Inside a robot joint this shaft links motor, gear and brake. Positions run from its gear end.

- Ball bearings 20 x 32 x 7 mm at 0 to 7 and at 90 to 97.
- Gear's wave generator, bore 23 mm, at 8 to 23.5.
- Lip seal for a 25 mm shaft, at 42.5 to 46.5.
- Rotor hub, bore 23 mm, at 70 to 84.
- Brake stack from 99.8: shim, disc spring and a washer with an 18.3 mm bore and flats 17.3 mm apart, which must turn with the shaft. The brake hub, bore 17.95 mm, closes the stack; its lip stops on the shaft's end at 110.25.
- A 14 mm tube passes through the whole shaft and turns 101 times slower.

Motor torque 4.3 N m, brake 4.1 N m, spring 338 N, 2100 rpm. Grease on the gear side. We make 60 a year.

Everything sits on one axis and goes on from the two ends, so the diameters step down both ways from a 25 mm collar between 23.5 and 70 mm. Its shoulders stop the wave generator and the rotor hub, and the seal runs on it. I turn the shaft from C45, which can be hardened under the seal and ground; aluminium would wear there.

The 23 mm seats are 0.05 mm oversize for a press fit. The bearing journals are 20 mm. A 15 mm bore leaves 0.5 mm round the tube.

The brake end is 18 mm, with two flats 17 mm apart that drive the washer. The wall there is only 1 mm. At 4.1 N m the shear is about 4100 / (2 x 200 x 1) = 10 MPa, so it holds. The shoulder at 99.8 mm takes the spring's 338 N.

CAD program (FreeCAD, mm):

```python
"""Large motor shaft. Its gear end is at z = 10.5 and its brake end points up: take 10.5 off a height here to get the brief's position."""

import FreeCAD as App
import Part
from FreeCAD import Vector

PRESS = 0.025
GLUE = 0.03
JOURNAL = 10
BEARING_W = 7
GREASE_WALL = 2
SHAFT_BORE, SHAFT_SEAT, SHAFT_COLLAR, SHAFT_END, SHAFT_FLATS = 7.5, 11.5, 12.5, 9, 17
SPIGOT = 1.5
SEAL_W = 4
CAN_END = 9.5
STAR_T = 2.5
LINING_T = 0.8
THRUST_T = 1
HUB_LIP = 0.75
SHIM_T = 0.5
SPRING_SET = 0.6
ENCODER_W = 2.5
READ_H = 3
READ_GAP = 0.5
PIN_Z = 5
BOARD_LIFT = 15

band = 13
spline_w, race_w, brim_t = 14, 25, 3
stack_w, winding, web = 25, 6.5, 14
disc = (35.5, 0.7, 1, 338)

# heights along the axis, from the coupling face (z = 0) toward the cap
hub = band + SEAL_W - 1  # the output flange meets the circular spline
race = hub + spline_w  # the output bearing begins
brim = race + race_w  # the flexspline's brim begins
can = brim + brim_t
stack = can + GREASE_WALL + 1 + winding
stack_top = stack + stack_w
rear = stack_top + winding + 1.5
can_top = rear + CAN_END
star = can_top + PIN_Z - STAR_T / 2
thrust = star - GLUE - LINING_T - THRUST_T
spring = thrust - disc[1] - (1 - SPRING_SET) * disc[2]
shim = spring - SHIM_T
board = can_top + BOARD_LIFT
encoder = board - READ_H - READ_GAP - ENCODER_W
rotor_seat = stack_top + 2 - web


def chamfered(profile):
    """The corners of a turned profile of (r, z) or (r, z, chamfer)."""
    points = []
    for before, corner, after in zip(profile[-1:] + profile, profile, profile[1:] + profile[:1]):
        at = Vector(0, corner[0], corner[1])
        if len(corner) > 2:
            for other in (before, after):
                direction = Vector(0, other[0], other[1]) - at
                direction.normalize()
                points.append(at + direction * corner[2])
        else:
            points.append(at)
    return points


def half_section(profile):
    """A turned profile, ready to revolve about Z."""
    points = chamfered(profile)
    return Part.Face(Part.makePolygon(points + points[:1]))


low, high, seat = hub + SPIGOT - BEARING_W, encoder + ENCODER_W - HUB_LIP, SHAFT_SEAT + PRESS
motor_shaft_profile = [
    (SHAFT_BORE, low, 0.3), (JOURNAL, low, 0.4), (JOURNAL, low + BEARING_W), (seat, low + BEARING_W, 0.4), (seat, race + 4), (SHAFT_COLLAR, race + 4, 0.4),
    (SHAFT_COLLAR, rotor_seat), (seat, rotor_seat), (seat, rear, 0.4), (JOURNAL, rear), (JOURNAL, shim, 0.2), (SHAFT_END, shim),
    (SHAFT_END, high, 0.3), (SHAFT_BORE, high, 0.3)]

shaft = Part.makeSolid(half_section(motor_shaft_profile).revolve(Vector(0, 0, 0), Vector(0, 0, 1), 360))
for y in (-1, 1):  # flats that drive the thrust washer
    corner = Vector(-SHAFT_END, y * (SHAFT_FLATS / 2 + 1) - 1, shim)
    shaft = shaft.cut(Part.makeBox(2 * SHAFT_END, 2, BOARD_LIFT, corner))

result = shaft.removeSplitter()
Part.show(result)
```
